- Guides and holds the left edge of a removable panel on top of a drone's nose.
- Datum: the foam opening's side wall at x = 0, with the centre line toward -x; y aft from the rail's mid-length; z = 0 on the panel's top face.
- It is glued to that wall and to a foam seat at z = -2.2, over a length of 43 mm. The seat is only about 1.7 mm wide, from the wall to x = -1.7; further in, the nose is open below.
- The panel is 1 mm thick and slides in from aft. Its edge reaches x = -1.7 from y = -19.3 to the rear end, and must stop there. Ahead of that it is narrower, with its edge at x = -3.3.
- At 175 km/h suction may lift the panel with 2.6 N, shared by two rails.
- The panel comes out for service.
- Required: 300 a year.

A thin groove with a closed end and a ledge below is awkward to cut but simple to print, so it is PA12.

The groove is 1.3 mm high, which gives the 1 mm panel 0.3 mm of play, and 1.6 mm deep, with 1.4 mm of wall left behind it. It stops 2 mm short of the front end, and that is the panel's stop.

A lip 0.8 mm thick above the groove holds the panel against suction. Each rail sees only 1.3 N over some 40 mm, so the lip can be that thin. Below, a ledge 1.2 mm thick and 6 mm wide carries the panel's edge. Only about 1.7 mm of its width lies on the foam seat, which gives some 73 mm² of glue area; the other 4.3 mm reaches out over the opening, so the side wall must be glued along its whole length too. Two small pips, 4 × 1.4 mm and 0.5 mm high, stand on top 30 mm apart.

The part in FreeCAD (millimetres):

```python
"""Left rail."""

import FreeCAD as App
import Part
from FreeCAD import Vector

HATCH_T = 1
PANEL_L, RAIL_W, RAIL_LIP = 43, 3, 1.2
RAIL_PIPS = (30, 4, 1.4, 0.5)  # on top, near each end: pitch, length, width, height
RAIL_GROOVE = (1.6, 0.3, 0.8, 2)  # the front panel slides in from aft: depth, play, lip above, blind front end
SIDES = (1, -1)


def block(x0, x1, y0, y1, z0, z1):
    return Part.makeBox(abs(x1 - x0), abs(y1 - y0), abs(z1 - z0), Vector(min(x0, x1), min(y0, y1), min(z0, z1)))


def pip(x, y, z):
    pitch, length, width, height = RAIL_PIPS
    r, half = width / 2, (length - width) / 2
    a, b = Vector(x + r, y - half, z), Vector(x + r, y + half, z)
    c, d = Vector(x - r, y + half, z), Vector(x - r, y - half, z)
    outline = Part.Wire([
        Part.LineSegment(a, b).toShape(),
        Part.Arc(b, Vector(x, y + length / 2, z), c).toShape(),
        Part.LineSegment(c, d).toShape(),
        Part.Arc(d, Vector(x, y - length / 2, z), a).toShape(),
    ])
    return Part.Face(outline).extrude(Vector(0, 0, height))


depth, play, lip, blind = RAIL_GROOVE
top, low = play + lip, -HATCH_T - RAIL_LIP
profile = [(0, top), (-RAIL_W, top), (-RAIL_W, -HATCH_T), (-2 * RAIL_W, -HATCH_T), (-2 * RAIL_W, low), (0, low), (0, top)]
outline = Part.makePolygon([Vector(x, -PANEL_L / 2, z) for x, z in profile])
rail = Part.Face(outline).extrude(Vector(0, PANEL_L, 0))
rail = rail.cut(block(-RAIL_W - 1, depth - RAIL_W, blind - PANEL_L / 2, PANEL_L, -HATCH_T, play))
rail = rail.multiFuse([pip(-RAIL_W / 2, way * RAIL_PIPS[0] / 2, top) for way in SIDES])

result = rail.removeSplitter()
Part.show(result)
```
